- Clockwise propeller, seen from above, for a toy quadcopter of about 41 g with four rotors.
- Thrust: 10.8 g in hover at about 30,500 rpm, and 17.5 g at 40,000 rpm.
- Motor torque: 0.45 mN m continuous, 0.75 at peak.
- Datum, mm: front face of the motor can, on the axis. The shaft is 0.8 across and ends at z = 4.5. A bearing nose 2.2 across stands 0.5 high.
- Surroundings: the body's flank is 17.5 from the axis, a guard ring ends at z = 0.7, and a cage passes over the axis at z = 10.8.
- The flank can come 0.5 nearer in a hard landing.
- The owner must be able to replace it at home; it will hit things.
- 400,000 a year.

Thrust for little power asks for as much diameter as the flank allows. At 32.6 mm the tips pass it by 1.2 mm, which still leaves 0.7 mm in a hard landing.

Three cambered blades with a pitch of 22 mm are about 0.7 mm thick, thinning to 0.22 mm at the edges. Nylon is tough enough for blades this thin. At 40,000 rpm a blade of about 0.05 g, centred near 9.5 mm, pulls with 8 N, or roughly 4 MPa at its root.

The hub is pressed on. Its bore is 0.75 ±0.03 mm for the 0.8 mm shaft, with a lead-in, and 3.1 mm deep. The shaft's end stops it with the hub 1.4 mm above the can, clear of the bearing nose and open to prising. The tolerance lets the grip vary a good deal. A ring-shaped core leaves hub walls of about 0.75 mm round the bore, so they don't sink or pull it out of round. The nose above the core is nearly 2 mm thick and may sink a little, which harms only its looks.

Two of the four rotors take the mirror image of this propeller, which fits the same shaft but would push down here. Without a mark, nothing would tell the owner which is which. So each blade has an A on its upper face, 1.5 mm high and raised 0.1 mm, 7 mm from the axis, where it outlasts a broken tip; marking all three blades keeps the balance. The designer of the mirror image is asked for a B of the same size in the same place. The owner fits the letter that came off, which the rotor diagonally opposite carries too.

CAD program (CadQuery, mm):

```python
"""Propeller CW. Origin under the hub. Hand 1 lifts when it turns anticlockwise, seen from above."""

import math
import cadquery as cq

DRAFT = 0.6
LEDGE = 2
MOTOR_L = 15
MOTOR_CAP = 0.8
SHAFT_OUT = 4.5
MOTOR_TOP = LEDGE + MOTOR_CAP + MOTOR_L
PROP_Z, HUB_R, HUB_H, SPINNER_H, BLADES = 19.2, 2.85, 4.6, 7.2, 3
HUB_BORE = 0.75
BLADE_T, CAMBER = (0.22, 0.85, 0.6, 0.85, 0.22), 0.05
BLADE_ROWS = [(2.3, -1.4, 0.8, 1.4, 2.7), (4.5, -2.4, 0.6, 2.4, 3.2), (7.5, -3.3, 0.5, 3, 3.4), (11, -3.1, 0.8, 2.8, 2.7), (13.8, -2.7, 1.1, 2.4, 2.4),
              (15.4, -2.3, 1.2, 2.1, 2.2), (16.2, -1.7, 1.3, 1.5, 2)]  # a pitch of 22
HUB_SEAT = MOTOR_TOP + SHAFT_OUT - PROP_Z  # the shaft's end stops the hub
LETTER = ([(-0.75, -0.7), (-0.75, -0.4), (0.34, 0), (-0.75, 0.4), (-0.75, 0.7), (0.75, 0.15), (0.75, -0.15)],
          [(-0.4, -0.35), (-0.15, -0.35), (-0.15, 0.35), (-0.4, 0.35)])  # legs and bar of an A, its top toward the blade's tip
LETTER_R, LETTER_LIFT = 7, 0.11  # the lift is upright, and makes 0.1 square to the sloping blade


def rise(height, angle=DRAFT):
    return abs(height) * math.tan(math.radians(angle))


def turned(points):
    """An outline of (radius, z) revolved about z."""
    return cq.Workplane("XZ").polyline(points).close().revolve(360, (0, 0, 0), (0, 1, 0))


def post(radius, z0, z1, draft=DRAFT):
    """A round post with this radius at z0, narrowing toward z1."""
    return turned([(0, z0), (radius, z0), (radius - rise(z1 - z0, draft), z1), (0, z1)])


def camber_line(row, lifts):
    """Control points of one blade section from trailing to leading edge, each lifted off the camber line."""
    r, y0, z0, y1, z1 = row
    steep, bow = math.hypot(y1 - y0, z1 - z0) / (y1 - y0), CAMBER * (y1 - y0)
    return [cq.Vector(r, y0 + t * (y1 - y0), z0 + t * (z1 - z0) + arch * bow + lift * steep)
            for t, arch, lift in zip((0, 0.2, 0.55, 0.97, 1), (0, 0.9, 1.5, 0.3, 0), lifts)]


def around(shape, i):
    """The shape turned to blade i."""
    return shape.rotate((0, 0, 0), (0, 0, 1), i * 360 / BLADES)


def add_raised_letters(rotor):
    """A letter for each blade, cut from a lifted copy of the rotor so that it follows the upper face."""
    legs, bar = (cq.Workplane("XY").polyline(stroke).close().extrude(HUB_H, both=True) for stroke in LETTER)
    letter = legs.union(bar).translate((LETTER_R, 0, 0))
    lifted = rotor.translate((0, 0, LETTER_LIFT))
    for i in range(BLADES):
        rotor = rotor.union(lifted.intersect(around(letter, i)))
    return rotor


hand = -1

sections = []
for row in BLADE_ROWS:
    upper, lower = (camber_line(row, [s * t / 2 for t in BLADE_T]) for s in (1, -1))
    sections.append(cq.Wire.assembleEdges([
        cq.Edge.makeBezier(upper),
        cq.Edge.makeLine(upper[-1], lower[-1]),
        cq.Edge.makeBezier(lower[::-1]),
        cq.Edge.makeLine(lower[0], upper[0]),
    ]))
blade = cq.Workplane(obj=cq.Solid.makeLoft(sections))

propeller = turned([(0, 0), (HUB_R, 0), (HUB_R - rise(HUB_H), HUB_H), (2.3, 5.7), (1.4, SPINNER_H - 0.2), (1.1, SPINNER_H), (0, SPINNER_H)])
for i in range(BLADES):
    propeller = propeller.union(around(blade, i))
propeller = (
    propeller
    .cut(turned([(1.1, 0), (2.1, 0), (2.05, HUB_H - 0.4), (1.15, HUB_H - 0.4)]))  # coring
    .cut(turned([(0, 0), (0.6, 0), (HUB_BORE / 2, 0.3), (HUB_BORE / 2, HUB_SEAT), (0, HUB_SEAT)]))
    .cut(post(0.5, SPINNER_H, HUB_H))
)
if hand < 0:
    propeller = add_raised_letters(propeller.mirror("XZ"))  # hand 1 takes a B instead

result = propeller
```
